At the heart of a 100 mm mecanum wheel, this part joins two roller-carrying side plates and takes the drive from a hub. The plates' outer faces are 52 mm apart. Each plate is 2.5 mm thick and has a 29 mm centre hole with a flat 12 mm from the axis, and four M4 x 8 screws on a 42 mm circle; both flats must point the same way. On the inboard end sits a hub with a pilot 11.96 mm in diameter and 4 mm long, and two M3 x 12 screws on a 17 mm circle that reach 7 mm in. The outboard end should accept building parts with M4 screws on a 16 mm square, or with two M3 screws 16 mm apart. Rollers sweep everything beyond 30 mm from the axis. The load is 117 N at mid-width with 0.85 N m of torque; 4,000 a year, as light as is sensible.

Nearly every face is round about one axis, so this is a turned part in 6061-T6, with the flats and screw holes milled afterwards.

It is a spool 47 mm long between the plates. Its 50 mm flanges are 8 mm thick, enough for the M4 plate screws, and stay 5 mm clear of the rollers. Between them the waist drops to 22 mm, which saves about 130 g against a plain 50 mm bar. The M3 holes for the hub run 1 mm past the flange, and the waist still leaves 1.25 mm of metal outside them.

Each end has a D-shaped spigot, 0.1 mm inside the plate's hole all round. The two flats line up, so they clock the plates to each other. A 12 mm recess, 4.5 mm deep, centres the hub's pilot without bottoming. Both ends have M4 threads on the 16 mm square, and the outboard end has the two M3 threads as well.

The model, in CadQuery:

```python
"""Wheel spacer. A spool; the D-shaped spigots clock the two plates to each other."""

import cadquery as cq

GRID = 8
M4 = 4
M4_CORE = 3.3
M3 = 3
M3_CORE = 2.5
WHEEL_W = 52
PLATE_T = 2.5
SPIGOT_D, SPIGOT_FLAT, SPIGOT_PLAY = 29, 12, 0.1
PLATE_PCD = 42
SPOOL_D, SPOOL_T = 50, 8
WAIST_D, WAIST_R = 22, 2
SPOOL_L = WHEEL_W - 2 * PLATE_T
FACE_THREAD, FACE_DRILL = 5, 7  # the spare M4 holes on the 16 square
HUB_THREAD, HUB_DRILL = 9, 11.5
RECESS_D, RECESS_L = 12, 4.5  # in the inboard end, for the hub's pilot
CHAMFER = 0.4
SHAFT_D = 8
HUB_PCD = 17

PORTS = [(x, y) for x in (-GRID, GRID) for y in (-GRID, GRID)]
FACE_HOLES, HUB_HOLES = ([(0, -r), (0, r)] for r in (GRID, HUB_PCD / 2))

half, inner = SPOOL_L / 2, SPOOL_L / 2 - SPOOL_T
spigot_r = SPIGOT_D / 2 - SPIGOT_PLAY

spacer = (
    cq.Workplane("XZ")
    .moveTo(SHAFT_D / 2, 0)
    .lineTo(WAIST_D / 2, 0)
    .lineTo(WAIST_D / 2, inner - WAIST_R)
    .tangentArcPoint((WAIST_D / 2 + WAIST_R, inner), relative=False)
    .lineTo(SPOOL_D / 2 - CHAMFER, inner)
    .lineTo(SPOOL_D / 2, inner + CHAMFER)
    .lineTo(SPOOL_D / 2, half - CHAMFER)
    .lineTo(SPOOL_D / 2 - CHAMFER, half)
    .lineTo(spigot_r, half)
    .lineTo(spigot_r, WHEEL_W / 2 - CHAMFER)
    .lineTo(spigot_r - CHAMFER, WHEEL_W / 2)
    .lineTo(SHAFT_D / 2 + CHAMFER, WHEEL_W / 2)
    .lineTo(SHAFT_D / 2, WHEEL_W / 2 - CHAMFER)
    .close()
    .revolve(360, (0, 0, 0), (0, 1, 0))
)

spigot_flat = (
    cq.Workplane("XY")
    .box(SPIGOT_D, SPIGOT_D, PLATE_T, centered=(False, True, False))
    .translate((SPIGOT_FLAT - SPIGOT_PLAY, 0, half))
)
plate_holes = (
    cq.Workplane("XY", origin=(0, 0, inner))
    .polarArray(PLATE_PCD / 2, 0, 360, 4)
    .circle(M4 / 2)
    .extrude(SPOOL_T)
)
spacer = spacer.cut(spigot_flat).cut(plate_holes)

spacer = (
    spacer.faces(">Z")
    .workplane(origin=(0, 0, 0))
    .pushPoints(PORTS)
    .hole(M4, FACE_THREAD)
    .pushPoints(PORTS)
    .hole(M4_CORE, FACE_DRILL)
)
spacer = spacer.mirror("XY", union=True)

for end, holes in ((">Z", FACE_HOLES), ("<Z", HUB_HOLES)):
    spacer = (
        spacer.faces(end)
        .workplane(origin=(0, 0, 0))
        .pushPoints(holes)
        .hole(M3, HUB_THREAD)
        .pushPoints(holes)
        .hole(M3_CORE, HUB_DRILL)
    )

spacer = (
    spacer.faces("<Z")
    .workplane(origin=(0, 0, 0))
    .pushPoints([(0, 0)])
    .cskHole(RECESS_D, RECESS_D + 2 * CHAMFER, 90, RECESS_L)
)

result = spacer
```
